- Small bevel gear on the motor of a toy drone's rotor drive.
- It meshes with an acetal wheel of 45 teeth, module 0.3, 20° pressure angle, whose axis crosses the motor's at a right angle. The wheel's profile is shifted inward by 0.3 module. The ratio must be 4.09:1.
- Datum: the point where the axes meet. The wheel's teeth reach from 0.74 to 1.02 of its 6.75 mm pitch radius.
- Motor shaft: 0.8 mm across, knurled to 0.87 mm. The motor's face is 9.2 mm from the datum.
- A rib of the housing passes 2.6 mm from the motor's axis, just in front of that face.
- Torque: 0.9 mN m at full throttle, 2.74 at stall. Speed: up to 36,400 rpm, in open air and without regular greasing.
- 800,000 a year, pressed on by hand tools.

4.09:1 on 45 teeth means 11 teeth here. So few would be undercut, so the profile is shifted outward by 0.3 module, which thickens the roots.

I choose nylon, moulded, because it runs quietly against the acetal wheel. At stall the tooth force is about 2.74 / 1.4 = 2 N. Bevel teeth shrink toward the point where the axes meet, so they leave a one-piece cavity without any slide. Behind them a hub 4.5 mm across covers the teeth's large ends and gives the mould a clean parting face. It stays inside the 2.6 mm that the rib allows.

The bore is 0.79 mm and runs the full length, 3.6 mm, so the knurl grips. At the small end 0.56 mm of nylon is left between bore and tooth root, the thinnest place. The back ends at 8.5 mm, which leaves 0.7 mm to the motor.

CAD program (CadQuery, mm):

```python
"""Pinion."""

import math
import cadquery as cq

MOTOR_SHAFT = 0.8
MOTOR_U = -9.2
MODULE, PINION_TEETH, WHEEL_TEETH, PRESSURE_ANGLE = 0.3, 11, 45, 20
SHIFT, ADDENDUM, DEDENDUM, TOOTH_INNER = 0.3, 0.95, 1.4, 0.72
PINION_BACKLASH = 0.03
PINION_HUB_D = 4.5
KNURL_PRESS = 0.01


def tan(degrees):
    return math.tan(math.radians(degrees))


def polar(r, degrees):
    return r * math.cos(math.radians(degrees)), r * math.sin(math.radians(degrees))


def bore(d, mouth, floor, lead=0.25):
    """A hole from mouth down to floor, with a lead-in."""
    profile = [(0, mouth + 0.05), (d / 2 + lead + 0.05, mouth + 0.05), (d / 2, mouth - lead), (d / 2, floor), (0, floor)]
    return cq.Workplane("XZ").polyline(profile).close().revolve(360, (0, 0), (0, 1))


PINION_R, WHEEL_R = MODULE * PINION_TEETH / 2, MODULE * WHEEL_TEETH / 2
PINION_BACK = -MOTOR_U - 0.7


def pinion_section(size):
    """The involute teeth at that part of their full size; a tooth points along +X."""
    base = PINION_R * math.cos(math.radians(PRESSURE_ANGLE))
    tip = PINION_R + (ADDENDUM + SHIFT) * MODULE
    root = PINION_R - (DEDENDUM - SHIFT) * MODULE
    thick = MODULE * (math.pi / 2 + 2 * SHIFT * tan(PRESSURE_ANGLE)) - PINION_BACKLASH

    def roll(r):
        a = math.acos(min(base / r, 1))
        return math.tan(a) - a

    def half(r):
        return math.degrees(thick / 2 / PINION_R + roll(PINION_R) - roll(r))

    def point(r, a):
        return polar(r * size, a)

    pitch, radii = 360 / PINION_TEETH, (base, (base + tip) / 2, tip)
    section = cq.Workplane("XY", origin=(0, 0, WHEEL_R * size)).moveTo(*point(root, -half(base)))
    for a in (k * pitch for k in range(PINION_TEETH)):
        rising = [point(r, a - half(r)) for r in radii]
        falling = [point(r, a + half(r)) for r in radii[::-1]]
        section = (
            section.lineTo(*rising[0])
            .threePointArc(rising[1], rising[2])
            .lineTo(*falling[0])
            .threePointArc(falling[1], falling[2])
            .lineTo(*point(root, a + half(base)))
        )
        if a < (PINION_TEETH - 1.5) * pitch:
            section = section.lineTo(*point(root, a + pitch - half(base)))
    return section.close().val()


teeth = cq.Solid.makeLoft([pinion_section(TOOTH_INNER), pinion_section(1.08)], True)
hub = (
    cq.Workplane("XY", origin=(0, 0, WHEEL_R * 1.08))
    .circle(PINION_HUB_D / 2)
    .extrude(PINION_BACK - WHEEL_R * 1.08)
)

result = (
    cq.Workplane(obj=teeth)
    .union(hub)
    .cut(bore(MOTOR_SHAFT - KNURL_PRESS, PINION_BACK, 0, 0.2))
)
```
